One 08B chain drives all the rollers of a conveyor tier by running straight along their sprockets, touching each from one side, and something has to keep it from lifting out of the teeth between x = −600 and 600 mm. From the rollers' axis, the chain's outer edge is at 36.3 mm, and the supports' flat faces, each with a 5.5 mm hole, are at 50 mm. They stand at x = −480, 0 and 480 on the upper tier and at −440, 40 and 520 on the lower. The chain is 17 mm wide and moves at 10 m/min with oil on it; the conveyors need 120 of these a year, for both tiers.

The space between chain and supports is 13.7 mm. A bright steel flat of 20 x 12 mm, with a 1 mm M5 washer on each screw between support and bar, fills it and leaves 0.7 mm, so the chain runs free but can't climb out of the teeth. Its drawn face needs no machining to run on. A 13 mm bar would leave the same gap without washers, but drawn flats of this width are stocked 12 mm thick, not 13.

The 20 mm width covers the 17 mm chain. Steel suits a chain that is oiled anyway; the bar stays bare and shares that oil, since a paint film would only be rubbed off.

It is sawn to 1,120 mm and stops 40 mm before each end roller, where the chain begins to turn away. Six M5 holes are tapped through it: three match the upper tier's supports and three the lower's. One piece thus serves both tiers, and screws come in from the supports' side, so no head lies in the chain's way.

The part in CadQuery (millimetres):

```python
"""Landing chain track. z = 0 is its face toward the chain, 37 mm from the rollers' axis; +z points to the supports."""

import cadquery as cq

BED_END = {"Landing": 600, "Carriage": 720}  # outermost rollers
ARM_INSET = 120
STRIP, STRIP_INSET, UNDER_ARM_X = (20, 12), 40, 40  # a stocked flat; 1 mm washers part it from the supports


def arm_xs(bed, shift=0):
    return [n * (BED_END[bed] - ARM_INSET) + shift for n in (-1, 0, 1)]


bed = "Landing"

result = (
    cq.Workplane("XY")
    .box(2 * (BED_END[bed] - STRIP_INSET), *STRIP, centered=(True, True, False))
    .faces(">Z")
    .workplane(origin=(0, 0, 0))
    .pushPoints([(x, 0) for x in arm_xs(bed) + arm_xs(bed, UNDER_ARM_X)])
    .hole(5)
)
```
